A small gripper has two facing jaws, and one design must serve as both. Datum: middle of the gripping face at rod height; +x points away from the other jaw.

- Two 3 mm rods along x at y ±3.5, with bushes 4.54 mm outside and 3 mm long.
- Channel: 14 mm wide, floor 4 mm below the rods.
- The gap closes from 16 to 11 mm; the jaws themselves must form the closed stop.
- Finger: two M3 screws along x, 8 mm apart, above the rods.
- A pin with a 2.02 mm shank, pressed in from below at x -6.75, y -4, drives a lever.
- One of the two jaws is pushed by a round rocker head, 3 mm across and 2 mm wide, at x 2.5, y 0. It reaches up to 2 mm below the rods and pushes with 45 N.
- Grip: up to 23 N, as far as 15 mm above the screws.
- 6,000 a year.

The rocker's head decides the material: 45 N on a 2 mm line makes about 530 MPa, and 7075 begins to yield there near 900. The jaw is milled from it and hard anodised.

A block 6 mm thick carries the finger on M3 threads right through. On one side a leg reaches 11 mm past the gripping face. That equals the closed gap, so its tip stops on the other jaw. The leg also sets two bushes 13.8 mm apart, which take the tilt of long fingers; the third bush sits in the block on the other rod.

At 13 mm width only 0.74 mm of wall is left beside a bush. The seats are therefore 4.52 mm, for 0.02 mm of nominal interference. They are 3.1 mm deep, to a shoulder, so that no stop strikes a bush. The smallest bush sold, 4.525 mm, can be 0.007 mm loose in the widest seat, 4.532 mm, so each is pressed in with a film of retaining compound.

The socket for the rocker's head is cut in every jaw, though only one uses it. That keeps a single part.

The model, in build123d:

```python
"""Jaw. Origin on the gripping face, midway between the rods; the leg points to -x."""

from build123d import *

STROKE = 2.5
PIN_D = 2  # hole of the jaw pin, reamed H7
PIN_PLAY = 0.04  # of the rocker's head in its socket, along x
PIN_LEAD = 0.15  # chamfer at the socket's mouth
EDGE_BREAK = 0.15
FLOOR_Z = 12.5
REAM_SHORT = 0.5  # a reamer stops so far from a hole's floor
ROD_Y = 3.5
ROD_Z = 16.5
ROD_WAY_D = 3.3  # through the jaw, behind the bushes
BUSH_D = 4.5  # wrapped bush, ISO 3547
BUSH_EASE = 0.02  # its seat over H7, which halves the hoop stress in the jaw's thin wall; its bore follows
BUSH_SEAT_L = 3.1  # down to a shoulder, so that no stop strikes the bush
BUSH_STEP_D = 4  # inside that shoulder
BUSH_LEAD = 0.2  # lead-in of its seat
BUSH_SEAT_D = BUSH_D + BUSH_EASE
JAW_GAP = 16  # open
JAW_T = 6
JAW_W = 13
JAW_TOP_Z = 25.5
JAW_LIFT = 0.3  # over the channel's floor
JAW_CHAMFER = 0.5
LEG_L = JAW_GAP - 2 * STROKE  # its tip is the closed stop
LEG_TOP_Z = 20
LEG_GAP = 0.5
LEG_CHAMFER = 0.3
LEG_ROOT_R = 0.2
FINGER_D = 3  # M3 x 0.5, right through
FINGER_PITCH = 8
FINGER_Z = 22.5
FINGER_SINK_D = 3.5
JAW_UNDER_Z = FLOOR_Z + JAW_LIFT
BUSH_SEATS = [(-LEG_L, -1, -1), (JAW_T, -1, 1), (0, 1, -1)]  # leg's tip, leg's heel and block: the mouth's x, its rod, the way it faces
LEVER_ARM = 4  # from the pivot to each jaw pin's line of travel
JAW_PIN_SINK_D = 2.2
JAW_PIN_X = STROKE / 2  # the lever stands square at half stroke
ROCKER_HEAD_D = 3
SOCKET_X = 2.5  # from the gripping face to the middle of the head's socket
SOCKET_W = 3.1
SOCKET_DEPTH = 1.85
SOCKET_R = 0.5
SOCKET_L = ROCKER_HEAD_D + PIN_PLAY
STANDING = (Align.CENTER, Align.CENTER, Align.MIN)


def jaw_outlines():
    """Corners of the block's and of the leg's section, across and up from the rods' level."""
    half, inner = JAW_W / 2, -LEG_GAP / 2
    under, top, leg_top = JAW_UNDER_Z - ROD_Z, JAW_TOP_Z - ROD_Z, LEG_TOP_Z - ROD_Z
    block = [(-half, under), (half, under), (half, top - JAW_CHAMFER), (half - JAW_CHAMFER, top), (-half + JAW_CHAMFER, top), (-half, top - JAW_CHAMFER)]
    leg = [(-half, under), (inner, under), (inner, leg_top - EDGE_BREAK), (inner - EDGE_BREAK, leg_top), (-half + LEG_CHAMFER, leg_top), (-half, leg_top - LEG_CHAMFER)]
    return block, leg


def rocker_socket():
    """The room for the rocker's head, from its chamfered mouth at z = 0 upward."""
    with BuildPart() as socket:
        Box(SOCKET_L, SOCKET_W, SOCKET_DEPTH, align=STANDING)
        fillet(socket.edges().filter_by(lambda edge: edge.center().Z > 0), SOCKET_R)
        with BuildSketch():
            RectangleRounded(SOCKET_L + 2 * PIN_LEAD, SOCKET_W + 2 * PIN_LEAD, SOCKET_R + PIN_LEAD)
        with BuildSketch(Plane.XY.offset(PIN_LEAD)):
            RectangleRounded(SOCKET_L, SOCKET_W, SOCKET_R)
        loft()
    return socket.part


block, leg = jaw_outlines()
under, fingers = JAW_UNDER_Z - ROD_Z, FINGER_Z - ROD_Z
socket = rocker_socket()
with BuildPart() as jaw:
    with BuildSketch(Plane.YZ):
        Polygon(*block, align=None)
    extrude(amount=JAW_T)
    with BuildSketch(Plane.YZ):
        Polygon(*leg, align=None)
    extrude(amount=-LEG_L)
    ends = jaw.faces().filter_by(Axis.X).sort_by(Axis.X)
    chamfer(ends[0].edges() + ends[-1].edges(), EDGE_BREAK)
    gripping = jaw.edges().filter_by_position(Axis.X, 0, 0)
    chamfer(gripping.filter_by(lambda edge: edge.center().Z > fingers or edge.center().Y > ROD_Y), EDGE_BREAK)
    roots = jaw.edges().filter_by_position(Axis.X, 0, 0).filter_by(Axis.Y)
    fillet(roots.filter_by(lambda edge: 0 < edge.center().Z < fingers), LEG_ROOT_R)
    for way, face, leg_face in ((1, JAW_T, JAW_T), (-1, 0, -LEG_L)):  # both mouths of each hole are countersunk
        with Locations(*[Plane((face, side * FINGER_PITCH / 2, fingers), z_dir=(way, 0, 0)) for side in (-1, 1)]):
            CounterSinkHole(FINGER_D / 2, FINGER_SINK_D / 2, JAW_T, 90)
        with Locations(Plane((face, ROD_Y, 0), z_dir=(way, 0, 0)), Plane((leg_face, -ROD_Y, 0), z_dir=(way, 0, 0))):
            CounterSinkHole(ROD_WAY_D / 2, ROD_WAY_D / 2 + BUSH_LEAD, JAW_T + LEG_L, 90)
    with Locations(*[Plane((x, side * ROD_Y, 0), z_dir=(way, 0, 0)) for x, side, way in BUSH_SEATS]):
        CounterSinkHole(BUSH_SEAT_D / 2, BUSH_SEAT_D / 2 + BUSH_LEAD, BUSH_SEAT_L, 90)
        Hole(BUSH_STEP_D / 2, BUSH_SEAT_L + REAM_SHORT)
    with Locations(Plane((JAW_PIN_X - JAW_GAP / 2, -LEVER_ARM, under), z_dir=(0, 0, -1))):
        CounterSinkHole(PIN_D / 2, JAW_PIN_SINK_D / 2, -under, 90)
    with Locations((SOCKET_X, 0, under)):  # used only in the jaw that the rocker pushes
        add(socket, mode=Mode.SUBTRACT)

result = jaw.part
```
